We are building a steel cabinet, 500 × 500 × 280 mm, for a motor drive. One folded sheet, 1.52 thick, already forms its sides and back. You design what closes floor, front and roof and is joined to it for good.

Origin: middle of the front's lower edge; y runs back, z up.

- Floor: four M8 feet at x = ±212, y = 45 and 250; an M5 press-in earth stud at x = -190, y = 200.
- Roof: two M12 eye bolts at x = ±205, y = 182; a handle with M6 screws at x = ±60, y = 134. A stiffening plate lies under them.
- Front: a door 494 square, centred, closes on an 8 mm foam strip along its edge. A back plate 430 square goes in through the front.

Loaded, the cabinet weighs 24 kg and is lifted by the eyes. Workshop air, 150 a year.

Floor, front and roof follow one another, so one strip with two bends makes all three. That leaves welds only where it meets the other sheet. It is 497 mm wide and fits between the sides.

I cut it by laser from DC01, 1.52 mm like its neighbour, which suits both welding and bending. At this number a press tool for the holes would not pay, and the laser cuts them with the outline. Powder coating follows once the box is welded. The earth stud and the floor round it are masked for that, so the earth wire's lug meets bare metal.

The front has a 448 mm square opening. It passes the 430 mm plate with 9 mm to spare on each side, and leaves a border about 25 mm wide, which gives the foam strip a flat seat. Its corners are rounded by 3 mm.

Each eye lifts about 118 N. The stiffening plate spreads that, so the roof needs only plain 13 mm holes. The feet get 9 mm holes, the handle 6.6 mm.

The model, in CadQuery:

```python
"""Cabinet frame. Floor, front and roof."""

import cadquery as cq

CLEAR = {3: 3.4, 4: 4.5, 5: 5.5, 6: 6.6, 8: 9, 10: 11, 12: 13}
CABINET_W = 500
CABINET_H = 500
CABINET_D = 280
SHEET = 1.52
OPENING = 448
HANDLE_PITCH = 120
HANDLE_Y = 134
EYES = [(-205, 182), (205, 182)]
CABINET_FEET = [(x, y) for x in (-212, 212) for y in (45, 250)]
EARTH_AT = (-190, 200)
EDGE_R = 2  # corners of a folded blank

width = CABINET_W - 2 * SHEET

# Folded sheet: floor, front and roof
inside = (
    cq.Workplane("XY", origin=(0, SHEET, SHEET))
    .box(width + 2, CABINET_D, CABINET_H - 2 * SHEET, centered=(True, False, False))
    .edges("|X and <Y")
    .fillet(SHEET)
)
sheet = (
    cq.Workplane("XY")
    .box(width, CABINET_D - SHEET, CABINET_H, centered=(True, False, False))
    .edges("|X and <Y")
    .fillet(2 * SHEET)
    .cut(inside)
    .edges("|Z and >Y")
    .fillet(EDGE_R)
)

# Feet and earth stud in the floor
floor = cq.Workplane("XY")
feet = floor.pushPoints(CABINET_FEET).circle(CLEAR[8] / 2).extrude(SHEET)
earth = floor.pushPoints([EARTH_AT]).circle(5 / 2).extrude(SHEET)

# Lifting eyes and handle in the roof
roof = cq.Workplane("XY", origin=(0, 0, CABINET_H - SHEET))
eyes = roof.pushPoints(EYES).circle(CLEAR[12] / 2).extrude(SHEET)
handle = (
    roof.pushPoints([(x, HANDLE_Y) for x in (-HANDLE_PITCH / 2, HANDLE_PITCH / 2)])
    .circle(CLEAR[6] / 2)
    .extrude(SHEET)
)

# Window in the front
window = (
    cq.Workplane("XZ", origin=(0, 0, CABINET_H / 2))
    .rect(OPENING, OPENING)
    .extrude(-SHEET)
    .edges("|Y")
    .fillet(3)
)

result = sheet.cut(feet).cut(earth).cut(eyes).cut(handle).cut(window)
```
